Hinged to the base of a clip-on current transformer, the cover carries the upper core half and latches by hand. Datum: centre of the base's underside, z up.
- Base: rim z 41, 50 wide; sockets |x| 16.6 to 24.2, |y| up to 10.2, floor z 36.2. The core must close before the rims touch.
- Catch: nose x -26, underside z 33, 6.6 wide.
- Hinge pin: 2 x 18 mm along y, at x 27.5, z 39.5, fixed in the cover by a knurl on its last 3.5 mm at +y, crests 0.1 proud; base knuckle 10 wide.
- Core half: 45.4 x 16, top z 68; travel 1 down, 1.2 up to a stop.
- Two springs on it at x ±9.5: 6 outside, 4.6 inside, 6.2 long.
- Liner closing the inside: arch 35.3 wide at z 37, crown z 62.2, 18.4 deep.
- Conductor along y: flat bar 30 x 10, bare or in a sleeve to 0.5 thick, or cable to 30 across; its window is 32.8 wide at the cover's rim, crown z 61.
- Release 5 to 20 N; latched, holds 47 N upwards; open, 42 N on the pin.
- Flame class V-0; 100,000 a year.

A latch that bends at every opening calls for a tough plastic, so the cover is moulded in PA6 V0 with the latch in one piece. The tab hangs on two legs, 1.6 mm thick and 10.7 mm long. Its crossbar overlaps the catch by 0.73 mm, which strains the roots by 1.5 x 1.6 x 0.73 / 10.7² = 1.5%. The release force, estimated at 5 to 10 N, needs a test.

The rim stops at z 41.3, so the core closes first. Skirts run on to z 37 inside the sockets and lengthen the air path to the core.

Two humps on the roof make room for the springs. Under each, a hollow spigot 4.2 mm across guides the spring. It is 5 mm long, so it stops the core after 1.2 mm.

Two straps, each 3.8 mm wide, flank the knuckle. The pin's knurl bites into the one at +y; the 0.02 mm by which the 1.98 mm bores are tight is less than the scatter of moulding, and would not hold the pin alone. Latch slot and recess open upward, so only the pin holes need slides.

The part in CadQuery (millimetres):

```python
"""Cover."""

import cadquery as cq
from math import radians, tan

WIDTH, WALL, DRAFT = 50, 1.3, 0.5  # upright faces lean by the draft
SLOPE = tan(radians(DRAFT))
END = WIDTH / 2
BLEND = 0.4  # inside corners
PLAY = 0.2
BASE_D = 34
BASE_H = 41
COVER_D, COVER_TOP, COVER_R, COVER_EDGE = 20, 74.5, 7, 0.8
COVER_Z = BASE_H + 0.3  # the rims stand apart, so that the latch can click in
HUMP_X, HUMP_W, HUMP_D, HUMP_H = 9.5, 14, 17, 1.5
WINDOW_W, WINDOW_TOP, WINDOW_R = 32.8, 61, 9
WINDOW_DRAFT = 2  # the arch's feet swing past the corner of a flat bar
SKIN, RIM = 1.2, 0.8
SKIRT_Z, SKIRT_IN, SKIRT_OUT, SKIRT_T = 37, 17, 23.95, 0.65
TIP_X = 0.2
BEVEL_H = 0.7
TAB_W, TAB_GAP, SLOT_W, SLOT_Z = 14, 0.2, 7.5, 36.5
TAB_T = 1.6  # stout enough for a release force of 5 N
TAB_TOP, TAB_ROOT, TAB_KNEE, TAB_TIP = 45.5, 43.7, 34, 28.5
TAB_FLARE, TAB_LAND = 0.2, 0.6  # the tip's bevel leads in over the catch
RELIEF = 0.7  # in the wall behind the tab's legs
CATCH_Z, RECESS = 33, 0.9  # the catch runs on below the slot, in a recess of the tab, which lengthens the legs
CATCH_LAND = 1
KNUCKLE_R, KNUCKLE_W, STRAP_TOP = 2.3, 10, 44.5
HINGE_X, HINGE_Z = END + 2.5, 39.5
PIN_D = 2
PIN_L = 18
PRESS = 0.02
EAR_Y, EAR_W, EAR_T, EAR_R = 9.5, 3, 1.6, 0.8
BUILD = 4.8
FLOAT, LIFT = 1, 1.2  # travel of the upper half, down to the liner and up to the spigots
SPRING_Z = WINDOW_TOP + SKIN + FLOAT + BUILD
SPRING_L = 6.2
SEAT_Z = SPRING_Z + SPRING_L
SPIGOT_D, SPIGOT_BORE, SPIGOT_L = 4.2, 2.4, SPRING_L - LIFT


def under(z):
    """The level z, facing down."""
    return cq.Workplane(cq.Plane(origin=(0, 0, z), xDir=(-1, 0, 0), normal=(0, 0, -1)))


def trapezoid(width, foot, top, draft=DRAFT, x=0):
    """The corners of a trapezoid about x, of this width at the height foot and narrower at top."""
    narrow = width / 2 - abs(top - foot) * tan(radians(draft))
    return [(x - width / 2, foot), (x + width / 2, foot), (x + narrow, top), (x - narrow, top)]


def bar(points, depth=BASE_D):
    """An XZ outline made solid, to this depth each way."""
    return cq.Workplane("XZ").polyline(points).close().extrude(depth, both=True)


def lug(profile, width, widest, y=0):
    """A bar cut to this width about y, its sides drafted up and down from the height widest."""
    narrow = width / 2 - BASE_H * SLOPE
    side = [(narrow, widest - BASE_H), (width / 2, widest), (narrow, widest + BASE_H)]
    outline = [(y + u, z) for u, z in side] + [(y - u, z) for u, z in side[::-1]]
    return profile.intersect(cq.Workplane("YZ").polyline(outline).close().extrude(WIDTH, both=True))


def cover_form(end=0, side=0):
    """The cover's outside, carried on down to the skirts' edge, or what lies within these end and side walls."""
    spread = (COVER_Z - SKIRT_Z) * SLOPE
    return (
        cq.Workplane("XY", origin=(0, 0, SKIRT_Z))
        .rect(WIDTH + 2 * (spread - end), COVER_D + 2 * (spread - side))
        .extrude(COVER_TOP - SKIRT_Z - side, taper=DRAFT)
        .edges("|Y and >Z")
        .fillet(COVER_R - side)
        .faces("<Y or >Y")
        .edges("not <Z")
        .fillet(BLEND if side else COVER_EDGE)
    )


def arch(width, foot, draft, grow=0):
    """An arch of this width at the height foot, its crown grown beyond the window's."""
    block = bar(trapezoid(width, foot, WINDOW_TOP + grow, draft), 2 * BASE_D)
    return block.edges("|Y and >Z").fillet(WINDOW_R + grow)


def window():
    """The upper part of the window, and the room between the skirts."""
    bevel = [
        (-SKIRT_IN - TIP_X, SKIRT_Z),
        (SKIRT_IN + TIP_X, SKIRT_Z),
        (SKIRT_IN - TIP_X, SKIRT_Z + 2 * BEVEL_H),
        (TIP_X - SKIRT_IN, SKIRT_Z + 2 * BEVEL_H),
    ]
    room = bar(trapezoid(2 * SKIRT_IN, SKIRT_Z, COVER_Z), 2 * BASE_D).union(bar(bevel, 2 * BASE_D))
    return arch(WINDOW_W, COVER_Z, WINDOW_DRAFT).union(room)


def liner_form():
    """The liner with its window filled."""
    return arch(2 * (SKIRT_IN + SKIRT_T), SKIRT_Z, DRAFT, SKIN).intersect(cover_form(RIM, RIM))


def cover_room():
    """The inside of the cover, with the rebate that the liner lies in."""
    return cover_form(END - SKIRT_OUT + RIM, WALL).union(liner_form())


def on_tab(z, out=0):
    """A point (x, z), out from the inner face of the latch tab."""
    return -END - TAB_GAP - out + (z - COVER_Z) * SLOPE, z


def reliefs():
    """The room behind the tab's two legs, in which they bend."""
    return (
        cq.Workplane("XZ", origin=(0, PLAY - SLOT_W / 2, 0))
        .polyline([on_tab(COVER_Z), (RELIEF - END, COVER_Z), (RELIEF - END, TAB_ROOT), on_tab(TAB_ROOT)])
        .close()
        .extrude((TAB_W - SLOT_W) / 2 + PLAY)
        .edges("|Y and >Z")
        .fillet(BLEND)
        .mirror("XZ", union=True)
    )


def humps(depth):
    """The two humps over the springs, of this depth in all."""
    return (
        cq.Workplane("XZ")
        .moveTo(HUMP_X - HUMP_W / 2, COVER_TOP)
        .threePointArc((HUMP_X, COVER_TOP + HUMP_H), (HUMP_X + HUMP_W / 2, COVER_TOP))
        .close()
        .extrude(depth / 2, both=True)
        .mirror("YZ", union=True)
    )


tab_side = bar([
    on_tab(TAB_TOP, TAB_T),
    on_tab(TAB_KNEE, TAB_T),
    on_tab(TAB_TIP, TAB_T + TAB_FLARE),
    on_tab(TAB_TIP, TAB_T + TAB_FLARE - TAB_LAND),
    on_tab(CATCH_Z - CATCH_LAND),
    on_tab(TAB_ROOT - 2 * BLEND),
    (WALL - END, TAB_ROOT - 2 * BLEND),
    (WALL - END, TAB_TOP),
])
strap = bar([
    (END - RIM, STRAP_TOP),
    (END - RIM, COVER_Z),
    (HINGE_X - KNUCKLE_R, COVER_Z),
    (HINGE_X - KNUCKLE_R, HINGE_Z),
    (HINGE_X + KNUCKLE_R, HINGE_Z),
    (END + WALL, STRAP_TOP),
]).union(cq.Workplane("XZ").moveTo(HINGE_X, HINGE_Z).circle(KNUCKLE_R).extrude(BASE_D, both=True))
ear = (
    bar(trapezoid(EAR_T, COVER_Z, STRAP_TOP, x=END + WALL - EAR_T / 2))
    .edges("|Y and >Z")
    .edges(">X")
    .fillet(EAR_R)
)
recess_x = on_tab(CATCH_Z, RECESS)[0]
slot = (
    cq.Workplane("YZ")
    .polyline(trapezoid(SLOT_W, TAB_TOP, CATCH_Z))
    .close()
    .extrude(-WIDTH)
    .cut(bar(trapezoid(WIDTH, CATCH_Z, SLOT_Z, x=recess_x - WIDTH / 2), TAB_W))
)
seats = (
    humps(HUMP_D - 2 * WALL)
    .translate((0, 0, -WALL))
    .cut(cq.Workplane(origin=(0, 0, SEAT_Z)).box(WIDTH, BASE_D, HUMP_H, centered=(True, True, False)))
)

cover = cover_form().cut(cq.Workplane().box(2 * WIDTH, BASE_D, COVER_Z, centered=(True, True, False)))
skirts = (
    under(COVER_Z)
    .sketch()
    .rect(2 * SKIRT_OUT, COVER_D)
    .vertices()
    .fillet(COVER_EDGE)
    .finalize()
    .extrude(COVER_Z - SKIRT_Z, taper=DRAFT)
)
cover = cover.union(skirts).union(humps(HUMP_D))
cover = cover.union(lug(tab_side, TAB_W, TAB_TIP).cut(slot))
strap_w = (PIN_L - KNUCKLE_W) / 2 - PLAY
for side in (-1, 1):
    cover = cover.union(lug(strap, strap_w, HINGE_Z, side * (PIN_L - strap_w) / 2))
    cover = cover.union(lug(ear, EAR_W, COVER_Z, side * EAR_Y))
cover = cover.cut(cover_room()).cut(seats).cut(reliefs()).cut(window())

# Hollow spigots guide the springs and stop the core before they close up
spigots = (
    under(SEAT_Z)
    .rarray(2 * HUMP_X, 1, 2, 1)
    .circle(SPIGOT_D / 2)
    .extrude(SPIGOT_L, taper=DRAFT)
)
bores = (
    cq.Workplane("XY", origin=(0, 0, SEAT_Z - SPIGOT_L))
    .rarray(2 * HUMP_X, 1, 2, 1)
    .circle(SPIGOT_BORE / 2)
    .extrude(SPIGOT_L, taper=DRAFT)
)
pin = cq.Workplane("XZ").moveTo(HINGE_X, HINGE_Z).circle((PIN_D - PRESS) / 2).extrude(PIN_L, both=True)

result = cover.union(spigots).cut(bores).cut(pin)
```
